The arm sleeve joins a cutting carriage's upright post to the horizontal bar that carries the torch. Datum: where the two axes cross; x along the bar, torch toward minus x, y rearward, z up, in mm.

The post ends in a 27.96 spigot from z -44 to -19, with a groove 5.4 wide and 23 across at z -36. The sleeve must turn all round on it, stay on, and lock by hand against 8 N m. The bar is 18 square with 2 mm corners and slides 251; its bracket comes in to x -49. A rack on its front face meets a pinion, 22.5 across and 8 wide, on a vertical spindle at (-32,-17.5). The spindle's upper bush is 16 outside, its flange seated at z 20.5; its lower end is 6. A slot in the bar's rear face, 5.4 wide, wants a stop at x 125.

Load: 25 N, up to 397 from the post. Spatter; 600 yearly.

Column, pinion box and long guide run into one another, so this is a gravity die casting in A356 over a sand core.

The bar needs widely spaced support. I guide it at both ends of a 185 mm sleeve and let the core relieve the middle to 25 mm, so the broach cuts only two short squares of 18.1 mm. The torch's weight lifts the bar's tail with about 25 × 350 / 172 = 51 N. Two M5 screws over the tail at x 125 hold it down on the guide's floor and take out the roll. A third, from the rear, enters the stop slot.

The pinion's pocket is open toward the torch, so the pinion goes in from that end.

The foot is a 43 mm boss bored 28 mm. Two slits free a collar that an M6 screw closes on the spigot. A separate M5 screw runs in the groove, so the arm can turn but can't lift off when the clamp is slack.

The part in FreeCAD (millimetres):

```python
"""Arm sleeve."""

import FreeCAD as App
import Part
from FreeCAD import Vector
import math

UP = Vector(0, 0, 1)
DOWN = Vector(0, 0, -1)
RIGHT = Vector(1, 0, 0)
FRONT = Vector(0, -1, 0)
SIDES = (-1, 1)
XY = App.Rotation()
XZ = App.Rotation(RIGHT, 90)
YZ = App.Rotation(Vector(1, 1, 1), 120)
COARSE = {2.5: 0.45, 3: 0.5, 4: 0.7, 5: 0.8, 6: 1, 8: 1.25}  # ISO 261 pitches
POINT = 0.3  # length of a 118 degree drill's point, in diameters
RUNOUT = 2  # pitches that the drill goes deeper than the tap


def outline(points, plane=XY):
    corners = [plane.multVec(Vector(x, y, 0)) for x, y in points]
    return Part.Face(Part.makePolygon(corners + corners[:1]))


def holes(at, way, d, depth, kind="drilled", lead=0):
    """Cutters for like holes: their mouths, the way they run, their size and their full depth.

    The kind is drilled, flat, reamed, bored or tapped; lead is a 45 degree chamfer at the mouth.
    Threads are plain, at the major diameter.
    """
    # Diameter and depth of the drilled hole
    pilot_d, pilot_depth = d, depth
    if kind == "tapped":
        pilot_d, pilot_depth = round(d - COARSE[d] + 0.01, 1), depth + RUNOUT * COARSE[d]
    elif kind in ("reamed", "bored"):
        pilot_d, pilot_depth = round(d - 0.2, 1) if d <= 13 else round(d) - 0.5, depth + 1
    r = d / 2
    point = 0 if kind in ("flat", "bored") else POINT * pilot_d
    corners = [(0, 0), (r + lead, 0), (r, lead), (r, depth), (pilot_d / 2, depth), (pilot_d / 2, pilot_depth), (0, pilot_depth + point)]
    cutter = outline(list(dict.fromkeys(corners)), YZ).revolve(Vector(), UP, 360)
    turn = App.Rotation(UP, way)
    return [cutter.transformed(App.Placement(Vector(mouth), turn).toMatrix()) for mouth in at]


DRAFT = 1.5
LEAN = math.tan(math.radians(DRAFT))
STOCK = 1  # on cast faces that are machined
LUG_SLIT, CROSS_SLIT, CROSS_SLIT_END = 3.2, 2, 2  # the two slits that free a clamp collar; the second stops short of the axis
EDGE_R = 2
BUSH_D = 16
BUSH_FLANGE = 22
COLUMN_W, COLUMN_Z, BOSS_D = 40, (-44, 19), 43
ROUND = 0.55  # fullness of a section that is a circle; at 1 it is nearly square
COLUMN_SECTIONS = [  # height, width, depth, fullness: from the round boss through a waist to the square head
    *[(z, BOSS_D, BOSS_D, ROUND) for z in (COLUMN_Z[0] - 2 * STOCK, -42, -38, -34)], (-30, 42.5, 42.5, ROUND), (-26, 41, 40, 0.6), (-21, 38.5, 36.5, 0.72),
    (-12, 38, 36, 0.85), (3, COLUMN_W, COLUMN_W, 0.9), (13, 39.5, 37, 0.9), (COLUMN_Z[1], 35, 29, 0.9)]
SLEEVE_D, SLEEVE_CORE_D, SLEEVE_PRINT_D, SLEEVE_CORE_X = 33, 25, 15, (-14, 108)
END_BLOCK_X, END_BLOCK_W = (112, 138), 30
PINION_BOX_X, PINION_BOX_Y, PINION_BOX_Z = (-47, -12), (-38, 15), (-12, 20.5)
PINION_BOX_FACE, PINION_BOX_R = 18, 2.5  # the front face, between two 45 degree chamfers
BAR_W = 18
BAR_R = 2
GUIDE_PLAY = 0.1
FEED_X = -32
FEED_Y = -17.5
STOP_X = 125
GUIDE_Z, GIB_Y = GUIDE_PLAY / 2, 5  # two brass-tipped screws hold the bar down on the floor of its guide, so that it can't roll
PINION_POCKET_Y, PINION_POCKET_H, PINION_POCKET_R, PINION_POCKET_END = (-31, -3), 8.6, 3.3, FEED_X + 11.7
POST_SPIGOT_D = 28
POST_SPIGOT_L = 25
POST_SCREW_Z, POST_SCREW_WAY = -36, App.Rotation(UP, -28).multVec(FRONT)  # its tip runs in the groove and keeps the arm on, free to turn all round
CLAMP_X, CLAMP_BACK, CLAMP_SLIT_Z = (-18.5, 12), 30, -24
CLAMP_SCREW = (CLAMP_X[0] + 2 * STOCK, 22, (COLUMN_Z[0] + CLAMP_SLIT_Z) / 2)
SLEEVE_UNDER_HOLES = [
    *holes([(0, 0, COLUMN_Z[0])], UP, POST_SPIGOT_D, POST_SPIGOT_L + 0.5, "bored", 0.5),
    *holes([(FEED_X, FEED_Y, PINION_BOX_Z[0] - 2 * STOCK)], UP, 18, 2 * STOCK, "flat")]
SLEEVE_TOP_HOLES = [
    *holes([(FEED_X, FEED_Y, PINION_BOX_Z[1] + 2 * STOCK)], DOWN, BUSH_FLANGE + 1, 2 * STOCK, "flat"),
    *holes([(FEED_X, FEED_Y, PINION_BOX_Z[1])], DOWN, BUSH_D, 7.2, "bored", 0.5),
    *holes([(FEED_X, FEED_Y, PINION_BOX_Z[1])], DOWN, 10.5, PINION_BOX_Z[1] - 2),
    *holes([(FEED_X, FEED_Y, PINION_BOX_Z[1])], DOWN, 6, PINION_BOX_Z[1] - PINION_BOX_Z[0] + 1, "reamed")]
SLEEVE_JIG_HOLES = [
    *holes([POST_SCREW_WAY * (BOSS_D / 2) + Vector(0, 0, POST_SCREW_Z)], POST_SCREW_WAY * -1, 5, 10, "tapped"),
    *holes([CLAMP_SCREW], RIGHT, 6.6, -CLAMP_SCREW[0] - 1),
    *holes([(0, *CLAMP_SCREW[1:])], RIGHT, 6, CLAMP_X[1] + 2, "tapped"),
    *holes([(STOP_X, END_BLOCK_W / 2, 0)], FRONT, 5, 8, "tapped"),
    *holes([(STOP_X, s * GIB_Y, END_BLOCK_W / 2) for s in SIDES], DOWN, 5, 8, "tapped")]
CLAMP_SEAT = holes([(CLAMP_SCREW[0] - 3, *CLAMP_SCREW[1:])], RIGHT, 14, 3, "flat")


def block(x, y, z):
    """A box between two values along each axis."""
    return Part.makeBox(x[1] - x[0], y[1] - y[0], z[1] - z[0], Vector(x[0], y[0], z[0]))


def rounded_rectangle(x, y, radius):
    """A wire in the XY plane, between two values along each axis."""
    left, right = x[0] + radius, x[1] - radius
    low, high = y[0] + radius, y[1] - radius
    centres = [(right, high), (left, high), (left, low), (right, low)]
    arcs = [Part.makeCircle(radius, Vector(u, v, 0), UP, 90 * i, 90 * i + 90) for i, (u, v) in enumerate(centres)]
    edges = []
    for arc, following in zip(arcs, arcs[1:] + arcs[:1]):
        start = arc.valueAt(arc.LastParameter)
        end = following.valueAt(following.FirstParameter)
        edges += [arc, Part.makeLine(start, end)]
    return Part.Wire(edges)


def cast_block(x, y, z, radius):
    """A block with rounded edges and draft both ways from the parting at y = 0."""
    halves = []
    for reach in y:
        profiles = []
        for depth in (0, reach):
            inset = abs(depth) * LEAN
            profile = rounded_rectangle((x[0] + inset, x[1] - inset), (z[0] + inset, z[1] - inset), radius + 1.5 - inset)
            profile.Placement = App.Placement(Vector(0, depth, 0), XZ)
            profiles.append(profile)
        halves.append(Part.makeLoft(profiles, True, True))
    lump = halves[0].fuse(halves[1])
    for reach in y:
        if abs(reach) > 2 * radius:
            lump = lump.makeFillet(radius, [e for e in lump.Edges if abs(e.CenterOfMass.y - reach) < 0.001])
    return lump


def sleeve_core():
    """The sand core that relieves the sleeve between its two square guides."""
    (x0, x1), big, small = SLEEVE_CORE_X, SLEEVE_CORE_D / 2, SLEEVE_PRINT_D / 2
    left, right = PINION_BOX_X[0] - 3 * STOCK, END_BLOCK_X[1]
    profile = outline([(left, 0), (right, 0), (right, small), (x1 + 3, small), (x1, big), (x0 + 3, big), (x0, small), (left, small)])
    return profile.revolve(Vector(), RIGHT, 360)


def column_section(z, width, depth, fullness):
    """Two like curves, which leave the parting at y = 0 with draft."""
    a, b = width / 2, depth / 2
    shoulder = a - fullness * b * LEAN
    edges = []
    for j in (1, -1):
        poles = [(a, 0), (shoulder, fullness * b), (fullness * a, b), (-fullness * a, b), (-shoulder, fullness * b), (-a, 0)]
        curve = Part.BSplineCurve()
        curve.buildFromPolesMultsKnots([Vector(j * u, j * v, z) for u, v in poles], [4, 2, 4], [0, 1, 2], False, 3)
        edges.append(curve.toShape())
    return Part.Wire(edges)


def drafted_ends(z, reach, length):
    """A bar along x, whose top and bottom lean in both ways from y = 0."""
    low, high = z
    side = outline([(0, low), (reach, low + reach * LEAN), (reach, high - reach * LEAN), (0, high), (-reach, high - reach * LEAN), (-reach, low + reach * LEAN)], YZ)
    return side.translated(Vector(-length, 0, 0)).extrude(Vector(2 * length, 0, 0))


def column_casting():
    column = Part.makeLoft([column_section(*row) for row in COLUMN_SECTIONS], True, False, False, 8)
    return column.common(drafted_ends((COLUMN_Z[0] - 1.9 * STOCK, COLUMN_Z[1] - 0.1), BOSS_D, BOSS_D))


def pinion_box_casting():
    (left, right), (front, back), half = PINION_BOX_X, PINION_BOX_Y, PINION_BOX_FACE / 2
    left_y, right_y = front + FEED_X - half - left, front + right - FEED_X - half  # where the chamfers end
    plans = ([(left, 0), (left - left_y * LEAN, left_y), (FEED_X - half, front), (FEED_X + half, front), (right + right_y * LEAN, right_y), (right, 0)],
             [(left, 0), (right, 0), (right - back * LEAN, back), (left + back * LEAN, back)])
    sides = []
    for plan in plans:
        side = outline(plan).translated(Vector(0, 0, -COLUMN_W)).extrude(Vector(0, 0, 2 * COLUMN_W))
        side = side.common(drafted_ends((PINION_BOX_Z[0] - 2 * STOCK, PINION_BOX_Z[1] + 2 * STOCK), COLUMN_W, -2 * left))
        sides.append(side.makeFillet(PINION_BOX_R, [e for e in side.Edges if abs(e.CenterOfMass.y) > 1]))
    return sides[0].fuse(sides[1])


def sleeve_casting():
    tube = outline([(0, 0), (END_BLOCK_X[0] + 12, 0), (END_BLOCK_X[0] + 12, END_BLOCK_W / 2 - 2), (END_BLOCK_X[0] + 1, SLEEVE_D / 2), (0, SLEEVE_D / 2)])
    tube = tube.revolve(Vector(), RIGHT, 360)
    tube.rotate(Vector(), RIGHT, 45)  # hides the cone's seam in the end block
    casting = column_casting()
    for lump in (
            cast_block(CLAMP_X, (-1, CLAMP_BACK), (COLUMN_Z[0] - 1.5 * STOCK, CLAMP_SLIT_Z + CROSS_SLIT - 0.5), 1),
            pinion_box_casting(),
            cast_block(END_BLOCK_X, (-END_BLOCK_W / 2, END_BLOCK_W / 2), (-END_BLOCK_W / 2, END_BLOCK_W / 2), EDGE_R),
            tube):
        casting = casting.fuse(lump)
    return casting.removeSplitter().cut(sleeve_core())


def pinion_pocket():
    profile = rounded_rectangle(PINION_POCKET_Y, (-PINION_POCKET_H / 2, PINION_POCKET_H / 2), PINION_POCKET_R)
    profile.Placement = App.Placement(Vector(PINION_POCKET_END, 0, 0), YZ)
    return Part.Face(profile).extrude(Vector(PINION_BOX_X[0] - PINION_POCKET_END, 0, 0))


def bar_guide():
    half, reach = (BAR_W + GUIDE_PLAY) / 2, 2 * END_BLOCK_X[1]
    profile = rounded_rectangle((-half, half), (GUIDE_Z - half, GUIDE_Z + half), BAR_R)
    profile.Placement = App.Placement(Vector(-reach, 0, 0), YZ)
    return Part.Face(profile).extrude(Vector(2 * reach, 0, 0))


sleeve = sleeve_casting()
sleeve = sleeve.cut(block((-100, 100), (-100, 100), (COLUMN_Z[0] - 20, COLUMN_Z[0])))
sleeve = sleeve.cut(bar_guide())
sleeve = sleeve.cut(pinion_pocket())
for cutter in SLEEVE_UNDER_HOLES + SLEEVE_TOP_HOLES + CLAMP_SEAT + SLEEVE_JIG_HOLES:
    sleeve = sleeve.cut(cutter)
sleeve = sleeve.cut(block((-COLUMN_W, COLUMN_W), (CROSS_SLIT_END, COLUMN_W), (CLAMP_SLIT_Z, CLAMP_SLIT_Z + CROSS_SLIT)))
sleeve = sleeve.cut(block((-LUG_SLIT / 2, LUG_SLIT / 2), (0, COLUMN_W), (COLUMN_Z[0], CLAMP_SLIT_Z + CROSS_SLIT / 2)))

result = sleeve.removeSplitter()
Part.show(result)
```
